- A drone's cargo box hangs on two of these in flight, and is lowered and raised by them.
- Datum: middle of the box's underside. The box is 386 mm wide, thin-walled, with 6.9 mm outside corner radii.
- Catch bolts of 10 mm reach in from both sides, 270 mm up. They may be 2 mm off fore and aft.
- A 1.5 mm cord comes down plumb on each side, 195.4 mm from the centre.
- Frame plates stand at ±203 mm. Guides on them form a channel 27.2 mm wide, its floor 198.4 mm from the centre, with a stop 27.7 mm above the bolt's axis.
- A cover under the box is screwed on 120 mm to either side of the centre, with 2.9 mm self-tapping screws.
- Box and cargo weigh 44 kg. Allow for 2.5 g with only two of the four bolts carrying: 540 N each.
- 40 a year.

The bolts should not pull at holes in the box's thin walls, so the strap is a U that wraps the bottom and both sides. Its base can't carry the box alone: half the load at 2.5 g, 540 N spread over 386 mm, would bend it with 540 x 386 / 8 = 26 N m, or 265 MPa, and 5052-H32 yields at about 190 MPa. The box's sides therefore carry the floor, with 540 / (338 x 0.91) = 2 MPa in shear, and pass the load to the arms through the bond. This must cover the arms from the bend up to the slot: 540 N on 26 x 250 mm is 0.08 MPa. It is cut by laser from 5052-H32, which bends well, folded twice and bonded to the box.

The cord sets the thickness. It enters the top edge through a 2.5 mm hole and is knotted in a 7 mm window below. In 4.76 mm sheet that hole leaves 1.1 mm on either side. The strap still clears the frame plates by 5.2 mm, but the floors of the guides by only 0.6 mm, so the sheet can't be much thicker.

The width of 26 mm runs in the guide with 0.6 mm on each side. The bolt's slot is 12 mm high and 15 mm long, so a bolt that is 2 mm off still enters. At 540 N the bolt bears on it with 540 / (10 x 4.76) = 11 MPa.

The arms end 28 mm above the slot's middle, where they meet the guide's stop as slot and bolt line up. Two 3.2 mm holes in the base pass the cover's screws.

The part in FreeCAD (millimetres):

```python
"""Cargo strap. Its own underside lies on z = 0, so the box's underside is at z = 4.76; y counts from the strap's middle."""

import math

import FreeCAD as App
import Part
from FreeCAD import Vector

PAN_POST_X = 120
CARGO = (386, 590, 338)
CARGO_Z = -188
CARGO_T = 0.91
CARGO_R = 6
STRAP_W = 26
STRAP_T = 4.76
STRAP_TOP = 28
BOLT_Z = 82
BOLT_D = 10
CATCH_D = 12
CATCH_L = 15
CORD_HOLE = 2.5
KNOT_D = 7
KNOT_Z = 18
TAPPING_HOLE = 3.2
CORD_X = (CARGO[0] + STRAP_T) / 2


def u_edges(x, z, top, radius):
    """An open U from its left top end to its right top end."""
    m = radius * (1 - math.sqrt(0.5))
    return [
        Part.LineSegment(Vector(-x, 0, top), Vector(-x, 0, z + radius)).toShape(),
        Part.Arc(Vector(-x, 0, z + radius), Vector(-x + m, 0, z + m), Vector(-x + radius, 0, z)).toShape(),
        Part.LineSegment(Vector(-x + radius, 0, z), Vector(x - radius, 0, z)).toShape(),
        Part.Arc(Vector(x - radius, 0, z), Vector(x - m, 0, z + m), Vector(x, 0, z + radius)).toShape(),
        Part.LineSegment(Vector(x, 0, z + radius), Vector(x, 0, top)).toShape(),
    ]


def u_section(width, height, thickness, radius):
    """A channel that stands on z = 0, by its outside sizes and inside bend radius."""
    x_out = width / 2
    x_in = x_out - thickness
    outside = u_edges(x_out, 0, height, radius + thickness)
    inside = u_edges(x_in, thickness, height, radius)
    right = Part.LineSegment(Vector(x_out, 0, height), Vector(x_in, 0, height)).toShape()
    left = Part.LineSegment(Vector(-x_in, 0, height), Vector(-x_out, 0, height)).toShape()
    return Part.Face(Part.Wire(outside + [right] + inside[::-1] + [left]))


def slot_section(length, width, x, z):
    """A slot along y, by its overall sizes, on the plane at x."""
    r = width / 2
    y = length / 2 - r
    return Part.Face(Part.Wire([
        Part.LineSegment(Vector(x, -y, z - r), Vector(x, y, z - r)).toShape(),
        Part.Arc(Vector(x, y, z - r), Vector(x, y + r, z), Vector(x, y, z + r)).toShape(),
        Part.LineSegment(Vector(x, y, z + r), Vector(x, -y, z + r)).toShape(),
        Part.Arc(Vector(x, -y, z + r), Vector(x, -y - r, z), Vector(x, -y, z - r)).toShape(),
    ]))


CATCH_Z = BOLT_Z - CARGO_Z - (CATCH_D - BOLT_D) / 2 + 0.1  # the box hangs on the tops of its holes
STRAP_R, STRAP_H = CARGO_R + CARGO_T, CATCH_Z + STRAP_T + STRAP_TOP

section = u_section(CARGO[0] + 2 * STRAP_T, STRAP_H, STRAP_T, STRAP_R)
strap = section.translated(Vector(0, -STRAP_W / 2, 0)).extrude(Vector(0, STRAP_W, 0))

catch = slot_section(CATCH_L, CATCH_D, -CARGO[0], CATCH_Z + STRAP_T).extrude(Vector(2 * CARGO[0], 0, 0))
knot = Part.makeCylinder(
    KNOT_D / 2, 2 * CARGO[0], Vector(-CARGO[0], 0, CATCH_Z + STRAP_T + KNOT_Z), Vector(1, 0, 0)
)
strap = strap.cut(catch).cut(knot)

for x in (CORD_X, -CORD_X):
    depth = STRAP_TOP - KNOT_Z
    strap = strap.cut(Part.makeCylinder(CORD_HOLE / 2, depth, Vector(x, 0, STRAP_H - depth)))
for x in (PAN_POST_X, -PAN_POST_X):
    strap = strap.cut(Part.makeCylinder(TAPPING_HOLE / 2, STRAP_T, Vector(x, 0, 0)))

result = strap
Part.show(result)
```
